A two-pole, three-phase pump motor of 186 W needs the iron that carries its stator winding.

- Outside: pressed into an iron housing bored 120 mm H7; 40 mm of length is available.
- Inside: a rotor of 63.4 mm diameter that needs a radial gap of 0.3 mm.
- Winding: 4,224 conductors of 0.475 mm copper pass through the core in all, spread evenly over the phases and poles. They are pushed in from the bore.
- Insulation 0.25 mm thick lines each opening, and copper should fill less than half of it.
- The field alternates at 60 Hz. The press fit must hold 2.5 N m.
- 3,000 cores are needed a year.

An alternating field calls for thin sheets, so the core is stamped from 0.5 mm electrical steel, interlocked in the die and ground outside and in the bore. The bore is 64 mm for the 0.3 mm gap. The outside is 120.08 mm, which gives the press fit.

I choose 24 slots: four for each phase under each pole, with 176 conductors in each. That is 31 mm² of copper in a slot of 77 mm², or 40 per cent before the lining. Slot bottoms are round, so the lining meets no sharp corner there. The mouths are 2.2 mm wide, enough for single wires.

The teeth have parallel flanks and are 3.6 mm wide, so the flux density stays even along them. Twelve teeth feed a pole. With a sine-shaped field their flux needs 12 × 3.6 × 2/π, halved, or about 13.7 mm of iron behind the slots. There are 14.3 mm.

CAD program (CadQuery, mm):

```python
"""Stator core."""

from math import cos, radians, sin, tan
import cadquery as cq

CORE_H = 40
STATOR_D = 120
STATOR_FIT = 0.08
BORE_D = 64
SLOTS = 24
SLOT_MOUTH = 2.2
SLOT_IN = 33.2
SLOT_END = 42  # centre of the slot's round bottom
SLOT_R = 3.7


def slot_room(inset=0, start=SLOT_IN):
    """One stator slot on the x axis; the teeth beside it have parallel flanks."""
    r, lean = SLOT_R - inset, radians(180 / SLOTS)
    x, y = SLOT_END - r * sin(lean), r * cos(lean)
    w = y - (x - start) * tan(lean)
    return (
        cq.Workplane("XY")
        .moveTo(x, y)
        .lineTo(start, w)
        .lineTo(start, -w)
        .lineTo(x, -y)
        .threePointArc((SLOT_END + r, 0), (x, y))
        .close()
    )


stock = 0

core = (
    cq.Workplane("XY")
    .circle((STATOR_D + STATOR_FIT) / 2 + stock)
    .circle(BORE_D / 2 - stock)
    .extrude(CORE_H)
)

mouth = cq.Workplane("XY").center(SLOT_IN, 0).rect(4, SLOT_MOUTH).extrude(CORE_H)
slot = slot_room().extrude(CORE_H).union(mouth)
slots = (
    cq.Workplane("XY")
    .polarArray(0, 0, 360, SLOTS)
    .eachpoint(lambda loc: slot.val().moved(loc))
)

result = core.cut(slots)
```
